- Holds the stepper motor of a linear axis upright at the end of its rail, and is the axis's hard stop. One instrument has two such axes.
- Datum: the top of the bed, and the screw's centre line 25 above it.
- Motor: NEMA 17, 42.3 square, pilot 22, four M3 threads 4.5 deep on a 31 square.
- Bed: 8 thick, with two clearance holes for M4 x 16 screws from below, 18 apart across the axis.
- On the side away from the motor, a rail carriage runs up and lands on this part. Its end is 26 wide and lies 3 to 12.5 above the bed. Nothing may stand in its way.
- Worst thrust along the screw, without friction: 2π x 250 N mm / 8 mm = 196 N.
- Dry interior.
- 600 a year.

The thrust of 196 N acts 25 mm above the bed and tries to tip the bracket. A plain 8 mm plate on edge is enough: 196 x 25 / (44 x 8² / 6) is about 10 MPa at its foot. I mill it from 6061-T6, 44 mm wide and 47 mm high.

Two M4 threads, 11 mm deep, enter the lower edge at mid-thickness. Their lever against tipping is 4 mm, so they share 196 x 25 / 4 = 1.2 kN, which M4 screws bear.

The motor centres in a 22.1 mm hole. Its four M3 screws come from the carriage's side, where proud heads would catch the carriage's end. They lie in counterbores 6.5 mm wide and 4 mm deep, so a 3 mm head stays 1 mm below the face. The 4 mm left under the heads lets M3 x 8 screws enter the motor by 4 of its 4.5 mm.

CAD program (OpenSCAD, mm):

```openscad
// Motor bracket, drawn lying on its motor face, z = 0; the carriage lands on z = 8.
// The origin is on the screw's centre line. In use y points up, and the top of the bed is at y = -25.

$fn = 96;
eps = 0.01;

SIDES = [-1, 1];
CLEAR = 3.4;  // clearance holes; tapped holes are drawn at the thread's size

PLATE_T = 8;
SCREW_Z = 25;
STAGE_X = 22;
MOTOR_BOLTS = [for (i = SIDES, j = SIDES) [i * 31 / 2, j * 31 / 2]];
PILOT = 22;
MOTOR_SINK = 4;
COUNTERBORE = 6.5;

// A block between limits, its upright corners rounded by r.
module box(x0, x1, y0, y1, z0, z1, r) {
    translate([x0, y0, z0])
        linear_extrude(z1 - z0)
            offset(r = r) offset(delta = -r)
                square([x1 - x0, y1 - y0]);
}

// A hole down from z = 0, open at the top.
module hole(d, depth) {
    translate([0, 0, -depth])
        cylinder(d = d, h = depth + eps);
}

module motor_holes() {
    translate([0, 0, PLATE_T]) {
        hole(PILOT + 0.1, PLATE_T + eps);
        for (p = MOTOR_BOLTS)
            translate(p) {
                hole(CLEAR, PLATE_T + eps);
                hole(COUNTERBORE, MOTOR_SINK);
            }
    }
}

difference() {
    box(-STAGE_X, STAGE_X, -SCREW_Z, STAGE_X, 0, PLATE_T, r = 2);
    motor_holes();
    for (s = SIDES)
        translate([s * 9, -SCREW_Z, PLATE_T / 2])
            rotate([90, 0, 0])
                hole(4, 11);
}
```
